Users take the adapter off our test port to wipe the fibre, with bare fingers. Please design what clamps it.

Z is measured outward from the deck, on the port's axis. The port has an M16 x 0.75 male thread from Z 2.2 to 6, above an 18 mm flange whose top is at Z 1. The adapter's flange is 15 mm across and lies on the port from Z 6 to 7.5. Above it the adapter narrows to just under 13.5 mm.

Finger room is limited. Two posts stand 16 mm from the axis, 6.5 mm thick up to Z 3.5 and 4.7 mm above. A wall 7.4 mm high runs 11.7 mm behind the axis. The clamp must pull the adapter down firmly before it meets anything else, and survive daily use. It is wanted 20,000 times a year.

A fine thread used daily wants metal, and a round part with an inner thread is lathe work: brass, turned and nickel-plated.

The ring runs from Z 2.2 to 8.5. Its 1 mm lip has a 13.6 mm hole, which passes the adapter's body and overlaps the flange by 0.7 mm all round. The thread covers the full 3.8 mm of the port's, about five turns. A relief of 16.2 mm diameter above it gives the threading tool room to run out and clears the flange.

The lower end stays 1.2 mm above the port's flange, so tightening always lands on the adapter.

At 18 mm outside diameter the wall is 1 mm outside the thread, measured to the knurl's crests. That leaves 2.7 mm to the wall behind, 3.8 mm to the posts' lower part and 4.7 mm higher up, which is tight for fingertips; a thicker ring would take more of it. Outer edges are chamfered 0.3 mm, and the knurl's grooves run out in the chamfers.

On a smooth outside, fingertips with so little room would slip before the adapter is firmly clamped. So the ring has a straight knurl, 0.6 mm pitch and 0.25 mm deep, rolled before boring and no more than 18 mm across its crests. At 0.3 mm deep its 90° grooves would meet in sharp edges; at 0.25 mm the crests stay 0.1 mm wide, which is kinder to bare fingers. That leaves 0.75 mm of wall outside the thread and 0.65 mm at the relief.

CAD program (FreeCAD, mm):

```python
"""Knurled ring that clamps the adapter to the test port."""

import FreeCAD as App
import Part
from FreeCAD import Vector

RELIEF = 1.2
PORT_D = 16
PORT_H = 6
ADAPTER_T = 1.5
RING_D, RING_LIP, RING_Z = 18, 13.6, (2.2, 8.5)
KNURL_TEETH, KNURL_DEPTH = 94, 0.25  # a pitch of 0.6 round the ring

ORIGIN, Z_AXIS = Vector(0, 0, 0), Vector(0, 0, 1)


def turned(points):
    """A solid of revolution about Z, from (diameter, z)."""
    outline = [Vector(d / 2, 0, z) for d, z in points]
    face = Part.Face(Part.makePolygon(outline + outline[:1]))
    return face.revolve(ORIGIN, Z_AXIS, 360)


(low, top), lip = RING_Z, PORT_H + ADAPTER_T

# Square bars, edge inward, cut the knurl's 90 degree grooves
r = RING_D / 2
corners = [
    Vector(r + KNURL_DEPTH, 0, low - 1),
    Vector(r, KNURL_DEPTH, low - 1),
    Vector(r - KNURL_DEPTH, 0, low - 1),
    Vector(r, -KNURL_DEPTH, low - 1),
]
bar = Part.Face(Part.makePolygon(corners + corners[:1])).extrude(
    Vector(0, 0, top - low + 2)
)
grooves = [
    bar.rotated(ORIGIN, Z_AXIS, (180 + 360 * i) / KNURL_TEETH)
    for i in range(KNURL_TEETH)
]

ring = turned([
    (PORT_D, low),
    (RING_D - 0.6, low),
    (RING_D, low + 0.3),
    (RING_D, top - 0.3),
    (RING_D - 0.6, top),
    (RING_LIP, top),
    (RING_LIP, lip),
    (PORT_D + 0.2, lip),
    (PORT_D + 0.2, lip - RELIEF),
    (PORT_D, lip - RELIEF),
])

# Half a pitch of turn puts the ring's seam in a groove, so no tooth is split
result = ring.rotated(ORIGIN, Z_AXIS, 180 / KNURL_TEETH).cut(grooves)
Part.show(result)
```
